The left side of a camera gimbal's yoke must come off so that the camera ball can go in. Datum: the ball's centre, x along the tilt axis, to the right as seen from the front, y rearward. The yoke ends in a flat joint at x = −43, with screw bosses for 2.9 mm tapping screws on a 54 mm radius, at 8° below and 54° above the rearward direction. Its hood and arch, 63 mm in inner radius, should run on across the joint.

The ball's 10 mm trunnion reaches x = −51 and turns in a bearing 19 mm outside and 5 mm wide, starting at x = −45. A 3 mm pin on the ball, at 29.5 mm radius, reaches x = −47 and lies rearward of the axis when level. Stop it 2° past 30° of upward and 90° of downward tilt; the motor can push with 0.2 N m. It flies in rain. 100 a year.

With loads this small, shape decides. At the stop, 0.2 / 0.0295 gives only 7 N. Sintered PA12 makes the dished cover, bearing boss, stops and hood ends in one piece, without a tool for 100 a year.

The cover is a hollow dish, 86 mm across at the joint, closed at x = −64. Inside it a 26 mm boss holds the bearing. Its seat is bored to 19.05 mm after printing, because a printed bore isn't accurate enough, and the bearing is glued in. Behind it a 16.5 mm recess clears the trunnion's tip and leaves a shoulder for the outer ring.

Two blocks between 27 and 32 mm radius stand in the pin's path. Their faces allow for half the pin's width, so contact comes at 32° up and 92° down. Two 3.1 mm holes pass the screws, whose heads sit in the open on the bosses' ends at x = −48; the 6.2 mm cuts only keep that room free.

The lower boss needs a web to hold it. It starts at 50 mm radius, while the hood's outside falls from 51.4 mm at the joint to 46.7 mm at x = −48, so alone the two would meet over only about 8 mm², against the drilled boss's own section of 43 mm². The web is 8° wide about the tilt axis, or about 7 mm, and runs from the boss in to 46.3 mm radius, from x = −43 to −48. It joins the boss to the hood over its whole length, on 47 mm², and stops short of the hood's inside, which lies at 46.0 mm at the joint.

The part in CadQuery (millimetres):

```python
"""Left ear."""

import math
import cadquery as cq

GM_L = 14
TILT_X = 43
TILT_RANGE = (-30, 90)
OVERRUN = 2
TOOTH_ARC = 20
STOP_PIN_R = 29.5
STOP_PIN_D = 3
HOOD_R, HOOD_T, HOOD_ARC, ARCH_ARC, ARCH_TOP = 63, 4, (-18, 64), (44, 64), 73
CHEEK_X, CHEEK_R, CHEEK_BOSS_R, CHEEK_BOSS_ANGLES = 64, 43, 54, (-8, 54)
CHEEK_WEB_R, CHEEK_WEB_ARC = 46.3, 8  # the web's inner radius lies within the hood's wall
TRUNNION_X = -45
TILT_SEAT_D = 19.05
TILT_SEAT_L = 5


def ring(radius, angles):
    return [(radius * math.cos(math.radians(a)), radius * math.sin(math.radians(a))) for a in angles]


CHEEK_SCREWS = ring(CHEEK_BOSS_R, CHEEK_BOSS_ANGLES)


def shape(*corners):
    """A polygon; a third number rounds that corner."""
    points = [c[:2] for c in corners]
    sketch = cq.Sketch().polygon(points + points[:1])
    for c in corners:
        if len(c) == 3:
            corner = cq.selectors.NearestToPointSelector((c[0], c[1], 0))
            sketch = sketch.reset().vertices(corner).fillet(c[2])
    return sketch.reset()


def spin_x(section, angles=(0, 360)):
    """Revolves a half section of (x, r) about x, between two angles from y."""
    return (
        cq.Workplane("XY")
        .placeSketch(section)
        .revolve(angles[1] - angles[0], (0, 0, 0), (1, 0, 0))
        .rotate((0, 0, 0), (1, 0, 0), angles[0])
    )


def sector(radii, angles, heights):
    """Part of a ring about x, between pairs of limits."""
    (r0, r1), (x0, x1) = radii, heights
    return spin_x(shape((x0, r0), (x1, r0), (x1, r1), (x0, r1)), angles)


def span(width, centre=0):
    return centre - width / 2, centre + width / 2


def rod(x, d, length, places=((0, 0),)):
    """Cylinders along x, from x eastward, at places in (y, z)."""
    return cq.Workplane("YZ", origin=(x, 0, 0)).pushPoints(places).circle(d / 2).extrude(length)


def sweep_of(joint_range, width, centre=0):
    """The arc that a stop's tooth or pin, so many degrees wide, runs through."""
    return centre + joint_range[0] - OVERRUN - width / 2, centre + joint_range[1] + OVERRUN + width / 2


def band(top, reach, arc):
    """The left half of a strip of the hood or arch."""
    section = (
        cq.Sketch()
        .ellipse(HOOD_R + HOOD_T - 1 if top > HOOD_R + HOOD_T else top, top)
        .circle(HOOD_R, mode="s")
        .push([(-reach / 2, top)])
        .rect(reach, 2 * top, mode="i")
        .reset()
    )
    return spin_x(section, arc)


def yoke_body():
    """Hood, arch and left ear as one solid."""
    cheek = shape((-TILT_X, 0), (-TILT_X, CHEEK_R), (-55, CHEEK_R - 4, 25), (-CHEEK_X, 31, 4), (-CHEEK_X, 0))
    hollow = shape((-TILT_X, 0), (-TILT_X, CHEEK_R - 3), (-53, CHEEK_R - 6.5), (-TILT_X - GM_L, 31), (-TILT_X - GM_L, 0))
    return (
        spin_x(cheek)
        .union(band(HOOD_R + HOOD_T, 55, (HOOD_ARC[0], ARCH_ARC[0])))
        .union(band(ARCH_TOP, 57, ARCH_ARC))
        .cut(spin_x(hollow))
        .union(rod(-TILT_X - 5, 8, 5, CHEEK_SCREWS))  # bosses for the left ear
    )


low, high = sweep_of(TILT_RANGE, 2 * math.degrees(math.asin(STOP_PIN_D / 2 / STOP_PIN_R)))
ear = yoke_body()
for angles in ((low - TOOTH_ARC, low), (high, high + TOOTH_ARC)):  # they stop the tilt
    ear = ear.union(sector(span(5, STOP_PIN_R), angles, (-TILT_X - GM_L - 1, -TILT_X)))
# a web joins the lower boss to the hood
ear = ear.union(
    sector((CHEEK_WEB_R, CHEEK_BOSS_R), span(CHEEK_WEB_ARC, CHEEK_BOSS_ANGLES[0]), (-TILT_X - 5, -TILT_X))
)
ear = ear.intersect(
    cq.Workplane("YZ", origin=(-TILT_X - 0.01, 0, 0)).rect(3 * ARCH_TOP, 3 * ARCH_TOP).extrude(-ARCH_TOP)
)

trunnion_l = TILT_X + GM_L + TRUNNION_X + 1
ear = (
    ear.union(rod(TRUNNION_X - trunnion_l, 26, trunnion_l))
    .cut(rod(TRUNNION_X - TILT_SEAT_L, TILT_SEAT_D, TILT_SEAT_L))
    .cut(rod(TRUNNION_X - 9, 16.5, 9))
    .cut(rod(-TILT_X - 5, 3.1, 6, CHEEK_SCREWS))
    .cut(rod(-TILT_X - 5 - 8, 6.2, 8, CHEEK_SCREWS))
)

result = ear
```
